The moving head of a wafer pod opener stands on two legs, and this part is its floor. Origin: middle of its lower front edge, y to the rear; mm.

- Legs: tops 9.53 x 70, centred on x ±30.8, with M4 threads at y 13.65 and 67.65. The head is set to a gauge, and must shift 1 each way on them. Two cables, up to 4.6 thick, rise from the right leg at y 38.65 and 48.65.
- Upright cheeks: 12.7 thick, centred on x ±164.3, on the floor's top at z 9.53. Each has M5 screws at y 47.65 and 79.65, which reach 9 below its foot, and 4 mm dowels at y 19.65 and 63.65.
- Hood: 1.52 sheet, 345 wide outside, lower edge at z 4, rear face at y 101.65. It needs 0.3 play.
- Face plate: closes the front at y 0.

Worst load: 100 N rearward on the face, at z 150.5. The floor is visible and wiped with isopropanol. 50 a year.

The push gives 100 x 0.1505 = 15 N m, which enters at the cheeks, far outside the legs. Each half of the floor is twisted by 7.5 N m. I mill the floor from 9.53 aluminium plate, where the shear stress is about 3 x 7,500 / (100 x 9.53²) = 2.5 MPa. The same thickness holds the M5 screws' 9 mm without letting them out below. It is anodised black, with fits and earth contacts bare.

A rebate, 1.82 wide, runs along both sides and the back. It takes the hood's 1.52 sheet and 0.3 play, so the hood stands on a 4 mm ledge and ends flush with it.

The leg screws pass through 6 mm holes, which give an M4 the 1 mm each way; thick washers have to bridge them. There are no dowels here, as they would prevent the setting. The cheeks do get dowels, pressed into the floor, because they need no adjustment. Two 8 mm holes let the cables through in every position.

The part in OpenSCAD (millimetres):

```openscad
// Head floor. Origin: the middle of its lower front edge. The hood stands in the rebate.

$fn = 96;
eps = 0.01;

SIDES = [-1, 1];

// The four corners of a rectangle about x, y.
function grid(dx, dy, x = 0, y = 0) =
    [for (i = SIDES, j = SIDES) [x + i * dx / 2, y + j * dy / 2]];

SHEET = 1.52;
PLATE_6 = 6.35;
PLATE_10 = 9.53;
PLATE_13 = 12.7;
DOWEL_GRIP = 0.02;
DOWEL = 4;
DOWEL_TIGHT = DOWEL - DOWEL_GRIP;
COVER_PLAY = 0.3;  // a side between the covers and what they go over, for the powder and the bends' scatter
FACE = 406;
HEAD_W = 345;
HEAD_FOOT = 156;
HEAD_BACK = 514;
HEAD_HALF = HEAD_W / 2;
FACE_BACK = FACE + PLATE_6;
HOOD_FOOT = 160;
CHEEK_X = HEAD_HALF - SHEET - COVER_PLAY - PLATE_13 / 2;
LEG_IN = 26;
LEG_FROM = 418;
LEG_TO = 488;
LEG_X = LEG_IN + PLATE_10 / 2;
LEG_Y = (LEG_FROM + LEG_TO) / 2;
LEG_SCREW_PITCH = 54;
LEG_SCREWS = grid(2 * LEG_X, LEG_SCREW_PITCH, y = LEG_Y);
CABLE_Y = [451, 461];
FLOOR_HOLE = 6;
FLOOR_CABLE_HOLE = 8;
CHEEK_SCREW_Y = [460, 492];
CHEEK_DOWEL_Y = [432, 476];

depth = HEAD_BACK - FACE_BACK;

// A box centred on x, from y = 0 and z = 0.
module block(x, y, z) {
    translate([-x / 2, 0, 0]) cube([x, y, z]);
}

// Holes through the floor; y is measured from the wafer axis, which lies FACE_BACK in front of the floor's front edge.
module drilled(d, mouths) {
    for (m = mouths)
        translate([m[0], m[1] - FACE_BACK, -eps])
            cylinder(d = d, h = PLATE_10 + 2 * eps);
}

difference() {
    union() {
        block(2 * HEAD_HALF, depth, HOOD_FOOT - HEAD_FOOT);
        block(2 * (HEAD_HALF - SHEET - COVER_PLAY), depth - SHEET - COVER_PLAY, PLATE_10);
    }
    drilled(FLOOR_HOLE, LEG_SCREWS);
    drilled(FLOOR_CABLE_HOLE, [for (y = CABLE_Y) [LEG_X, y]]);
    drilled(5, [for (s = SIDES, y = CHEEK_SCREW_Y) [s * CHEEK_X, y]]);
    drilled(DOWEL_TIGHT, [for (s = SIDES, y = CHEEK_DOWEL_Y) [s * CHEEK_X, y]]);
}
```
